The control housing on an oven needs its rear panel, 325 high. Take x from the middle, positive to the right as seen from the oven's front, and heights from the deck.

Side walls, 800 apart outside, take 4.2 tapping screws at x ±386, heights 42.5, 162.5 and 282.5. Their foot flanges reach in to x ±370. The lid begins 26 from the panel's outer face.

A 120 mm cooling fan, 115.6 bore, sits inside at x -200, height 162.5, on four M4 screws 105 apart. Its air must pass this panel both ways. An M20 cord gland goes at x 335, height 45, and a grommet for a 20 hole at x 0, height 30. A hood outside covers x ±65 up to height 65, with 4.2 tapping screws at x ±56, height 35.

No 12 mm finger may get in, and drips should stay out. 600 a year.

Cooling air needs many equal openings, and louvres must be formed as well as cut. Turret punching does both in one setting, so I use it here, then bend, weld on a drip ledge and powder-coat. The sheet is 1.2 mm DC01, 796 wide.

Eleven slots, 6 wide with 4 mm bars, follow the fan's circle and leave about 58 cm² open. The other way goes through twelve louvres, 80 long, in two columns above the hood. They stand out 5 mm and open downward by about 3.8, so drips run past and fingers stay out. The fan's slots have no such cover, and water that runs down the panel would get in there. So a ledge of the same sheet stands out 15 above them, 140 long, which is 14 past the longest slot at each end. It falls 4 toward its front edge, so water drips off there and doesn't creep back to the panel. That edge lies at height 225, 10 above the fan's upper screws, which leaves room for the driver. Three short welds on top hold the ledge and warp the sheet less than a full seam would; after coating, a bead of silicone sealant closes the joint along its whole top.

Top and bottom have 25 mm flanges for stiffness. They stop 28.5 short of the ends, which clears the side walls' feet by 0.5, and the top one leaves 1 mm to the lid. Holes are 4.5 for the side and fan screws, 3.2 pilots for the hood, 20.3 for the gland and 20 for the grommet.

CAD program (CadQuery, mm):

```python
"""Head rear.

The origin is the middle of the outer face, 162.5 above the deck; y points up and z into the housing.
Constants that end in _Z are heights from the floor, on which the deck lies at 1195.
"""

import math
import cadquery as cq

WIDTH = 800
DECK_Z = 1195
TOP_Z = 1520
SKIN = 1.2
LIP, LIP_SCREW = 25, 14  # return flanges; the side screws, from the side walls' outer faces
PILOT = 3.2  # for 4.2 tapping screws
CLEAR = {3: 3.4, 4: 4.5, 5: 5.5, 6: 6.6, 8: 9}  # ISO 273, medium
EDGE_PITCH = WIDTH - 2 * LIP_SCREW  # between the two rows of side screws
COVER_W = WIDTH - 4
HOOD_Z = 885
HOOD_GRID = (112, 230, 2, 4)
HEAD_H = TOP_Z - DECK_Z
HEAD_Z = (TOP_Z + DECK_Z) / 2
HEAD_FOOT = 30
HEAD_REAR_GRID = (EDGE_PITCH, 120, 2, 3)
GLAND_X, GLAND_Z, GLAND_HOLE = 335, 1240, 20.3
LOUVRE_X, LOUVRE, LOUVRE_PITCH, LOUVRES = 130, (80, 12, 5), (100, 25), (2, 6)
COOLER_X, GUARD_R, GUARD_SLOT, GUARD_PITCH, GUARD_SLOTS = -200, 56, 6, 10, 11
DRIP_Z, DRIP_LEDGE, DRIP_CORNER = 1420, (140, 15, 4), 5  # front edge; length, depth and fall; corners cut off
LOOM_Z = 1225
LOOM_HOLE = 20
COOLER_P = 105


def louvre_hood():
    l, w, h = LOUVRE
    section = (
        cq.Workplane("YZ")
        .polyline([(-w / 2, 0), (-w / 2, -h), (w / 2, 0), (w / 2, SKIN), (-w / 2, SKIN)])
        .close()
        .extrude(l / 2, both=True)
    )
    front = (
        cq.Workplane("XZ")
        .polyline([(-l / 2, SKIN), (-l / 2, 0), (h - l / 2, -h), (l / 2 - h, -h), (l / 2, 0), (l / 2, SKIN)])
        .close()
        .extrude(w, both=True)
    )
    return section.intersect(front)


def drip_ledge():
    """A strip over the fan's slots, welded on after bending; sealant closes its upper joint after coating."""
    l, deep, fall = DRIP_LEDGE
    t = SKIN * math.hypot(deep, fall) / deep  # the sloping strip's thickness, measured upright
    section = (
        cq.Workplane("YZ")
        .polyline([(fall, 0), (0, -deep), (t, -deep), (fall + t, 0)])
        .close()
        .extrude(l / 2, both=True)
    )
    plan = (
        cq.Workplane("XZ")
        .polyline([(-l / 2, 0), (-l / 2, DRIP_CORNER - deep), (DRIP_CORNER - l / 2, -deep),
                   (l / 2 - DRIP_CORNER, -deep), (l / 2, DRIP_CORNER - deep), (l / 2, 0)])
        .close()
        .extrude(2 * deep, both=True)
    )
    return section.intersect(plan).translate((COOLER_X, DRIP_Z - HEAD_Z, 0))


def head_rear_blank():
    y1 = HEAD_H / 2 - 2 * SKIN  # where the bends start
    hood_dx, hood_dy, _, hood_ny = HOOD_GRID
    hood_y = HOOD_Z + (hood_ny - 1) / 2 * hood_dy - HEAD_Z  # only the top row of hood screws reaches this sheet
    cooler_screws = [(COOLER_X + sx * COOLER_P / 2, sy * COOLER_P / 2) for sx in (-1, 1) for sy in (-1, 1)]

    sheet = (
        cq.Workplane("XY")
        .box(COVER_W, 2 * y1, SKIN, centered=(True, True, False))
        .rarray(*HEAD_REAR_GRID).circle(CLEAR[4] / 2).cutThruAll()
        .pushPoints(cooler_screws).circle(CLEAR[4] / 2).cutThruAll()
        .pushPoints([(GLAND_X, GLAND_Z - HEAD_Z)]).circle(GLAND_HOLE / 2).cutThruAll()
        .pushPoints([(0, LOOM_Z - HEAD_Z)]).circle(LOOM_HOLE / 2).cutThruAll()
        .pushPoints([(-hood_dx / 2, hood_y), (hood_dx / 2, hood_y)]).circle(PILOT / 2).cutThruAll()
    )

    # finger guard of the cooling fan
    for k in range(GUARD_SLOTS):
        y = (k - GUARD_SLOTS // 2) * GUARD_PITCH
        length = 2 * round(math.sqrt(GUARD_R ** 2 - y ** 2))
        sheet = sheet.pushPoints([(COOLER_X, y)]).slot2D(length, GUARD_SLOT).cutThruAll()

    # return flanges, bent up at inside radius SKIN
    c = math.sqrt(0.5)
    flange = (
        cq.Workplane("YZ")
        .moveTo(y1, 0)
        .threePointArc((y1 + 2 * SKIN * c, 2 * SKIN * (1 - c)), (y1 + 2 * SKIN, 2 * SKIN))
        .lineTo(y1 + 2 * SKIN, LIP)
        .lineTo(y1 + SKIN, LIP)
        .lineTo(y1 + SKIN, 2 * SKIN)
        .threePointArc((y1 + SKIN * c, 2 * SKIN - SKIN * c), (y1, SKIN))
        .close()
        .extrude(COVER_W / 2 - (HEAD_FOOT - 1.5), both=True)
    )
    return sheet.union(flange).union(flange.mirror("XZ"))


blank, hood = head_rear_blank(), louvre_hood().val()
hoods = (
    cq.Workplane("XY", origin=(LOUVRE_X, 0, 0))
    .rarray(*LOUVRE_PITCH, *LOUVRES)
    .eachpoint(lambda loc: hood.moved(loc), useLocalCoordinates=True)
)

result = blank.union(hoods).cut(hoods.translate((0, 0, SKIN))).union(drip_ledge())
```
